Part wanted: the sliding member between the side arm and the rear bar of a wearable frame. Datum: outer end of the bar's sleeve with the slide closed; x into the bar.

- Sleeve: opening 24.3 × 8.3 mm, 74 mm long. The arm pulls out by 30 mm, in steps of 10.
- Arm: lies on the member's rear face outside the sleeve, with M3 threads at x -21 and -7, 8.4 mm each side of the middle. The screws come from the front.
- Lock: a cam of 6.4 mm radius, 5.9 mm wide where it enters, turns about an axis 5 mm behind the rear face, at x 8.
- End stop: a 2 mm cross pin at x 67, 2 mm behind mid-thickness, runs in notches of the sleeve.
- Five 1.6 mm wires, 8.4 mm side by side, must pass along it.
- Load: 16.4 N m twist and 11.5 N m edgewise bending.
- Sweat and rain; 6,000 a year.

Everything but the lock and the holes is the same along the length, so I saw the piece from an extrusion, 24 × 8 mm, and mill the rest. A groove 10 × 4 mm in the front face carries the wires inside the sleeve.

The groove leaves two legs of 7 × 8 mm, which take the twist: 8,200/(0.215 × 8 × 7²) = 97 MPa in each, clear of the screw holes. Edgewise bending adds about 16 MPa. That calls for a strong alloy, 7075-T6, anodised against sweat.

Four seats at x 8, 18, 28 and 38 give the steps. Each is 8.2 mm long, against the cam's 8.0 mm at the face, and 1.8 deep for its 1.4 mm of reach; 2.2 mm stay above the groove. The piece is 99 mm long, so 42 mm remain guided when it is pulled out.

The pin's hole is 1.98 mm, for a press fit. Screw heads sink 3 mm into counterbores. These leave only 0.5 mm to the groove and 0.7 to the edge, the price of a narrow tongue.

The model, in build123d:

```python
"""Tongue. An extrusion with a groove for the leads, and four seats for the lock's cam."""

from build123d import *

WIDTH_TRAVEL = 30
NOTCH_PITCH = 10
M3_CLEAR = 3.2
TONGUE_SPAN, TONGUE_WIDTH, TONGUE_THICK, GROOVE = (-27, 72), 24, 8, (10, 4)
TONGUE_SCREWS = [(x, y) for x in (-21, -7) for y in (-8.4, 8.4)]
STOP_PIN = (67, 2)
STOP_BORE = 1.98
TONGUE_RECESS = (5.8, 3)
LOCK_PIN = (8, 9)
SEAT = (8.2, 10.4)
SEAT_CORNER = 2.1
SEAT_DEPTH = 1.8


def outline(corners, plane=Plane.XY):
    """A sketch through corners (x, y), or (x, y, r) where the corner is rounded."""
    with BuildSketch() as sketch:
        Polygon(*[(c[0], c[1]) for c in corners], align=None)
        for x, y, r in [c for c in corners if len(c) > 2 and c[2]]:
            fillet(sketch.vertices().sort_by_distance((x, y, 0))[0], r)
    face = sketch.sketch.face()
    return plane * (face if face.normal_at().Z > 0 else -face)


FLIP = Rot(180, 0, 0)


def tongue_section():
    half, thick, (wide, deep) = TONGUE_WIDTH / 2, TONGUE_THICK / 2, GROOVE
    return [(-half, -thick), (-wide / 2, -thick), (-wide / 2, deep - thick), (wide / 2, deep - thick), (wide / 2, -thick), (half, -thick), (half, thick), (-half, thick)]


def lock_seats():
    return range(LOCK_PIN[0], LOCK_PIN[0] + WIDTH_TRAVEL + 1, NOTCH_PITCH)


with BuildPart() as part:
    extrude(outline(tongue_section(), Plane.YZ.offset(TONGUE_SPAN[0])), TONGUE_SPAN[1] - TONGUE_SPAN[0])
    with Locations([Pos(x, y, -TONGUE_THICK / 2) * FLIP for x, y in TONGUE_SCREWS]):
        CounterBoreHole(M3_CLEAR / 2, TONGUE_RECESS[0] / 2, TONGUE_RECESS[1])
    with BuildSketch(Plane.XY.offset(TONGUE_THICK / 2)):
        with Locations([(x, 0) for x in lock_seats()]):
            RectangleRounded(*SEAT, SEAT_CORNER)
    extrude(amount=-SEAT_DEPTH, mode=Mode.SUBTRACT)
    with Locations(Pos(STOP_PIN[0], 0, STOP_PIN[1]) * Rot(90, 0, 0)):
        Cylinder(STOP_BORE / 2, TONGUE_WIDTH, mode=Mode.SUBTRACT)

result = part.part
```
